- Need: 240 a year, for the rocking joints under a tracked robot: wheel bogies, and a ground claw.
- Datum: middle of the joint, on its axis.
- Outside: two steel plates 7.94 thick, with inner faces at ±35.6 and holes reamed to 20.
- Between them: a boss 66 long with a flanged bronze bush in each end. Bore 20.1, 24 mm inside the boss, flange 2 thick.
- Motion: slow rocking, up to 43°.
- Load: 14 kN across the axis, from the claw at the winch's full pull, shared by both bushes.
- Mud, water and grit. It must come out in the field with hand tools, from one side, once its lock is off.

Bending decides the material. Each bush passes 7 kN to its plate over about 18.6 mm, from mid-bush to mid-plate. That is 130 Nm on a 19.96 mm pin of 781 mm³, or 167 MPa. Shear is only 14,000 / (2 × 313) = 22 MPa. I choose 42CrMo4, turned from bar and zinc-plated against the wet.

The plates' outer faces are 87.1 apart. From head to groove the pin measures 87.9, which leaves 0.8. The retaining ring is 1.2 thick and shifts another 0.3 in its groove of 1.5, so the pin has 1.1 of end play and never clamps the joint. The head is 28 across and 5 thick.

At the other end a groove of 19 diameter and 1.5 width takes a standard 20 mm retaining ring. A nut would tempt someone to tighten the plates on the bushes. Beyond the groove 3.5 mm of full-size or chamfered pin back up the ring, and the 1 mm chamfer finds the holes.

The model, in OpenSCAD:

```openscad
// Pivot pin.

$fn = 96;

T8 = 7.94;
ARM_GAP = 71.2;
PIN_D = 20;
PIN_PLAY = 0.8;

PIVOT_GRIP = ARM_GAP + 2 * T8;

// Revolves a section of (radius, z) about Z.
module turn(section) {
    rotate_extrude() polygon(section);
}

// A headed pin with a circlip's groove; the grip lies evenly about z = 0.
function pin_section(d, grip, groove, clip) =
    let (r = d / 2 - 0.02, z = (grip + PIN_PLAY) / 2)
    [
        [0, z + 5], [r + 3.5, z + 5], [r + 4, z + 4.5], [r + 4, z],
        [r, z], [r, -z], [groove / 2, -z], [groove / 2, -z - clip],
        [r, -z - clip], [r, -z - 4], [r - 1, -z - 5], [0, -z - 5]
    ];

PIVOT_PIN_SECTION = pin_section(PIN_D, PIVOT_GRIP, 19, 1.5);

turn(PIVOT_PIN_SECTION);
```
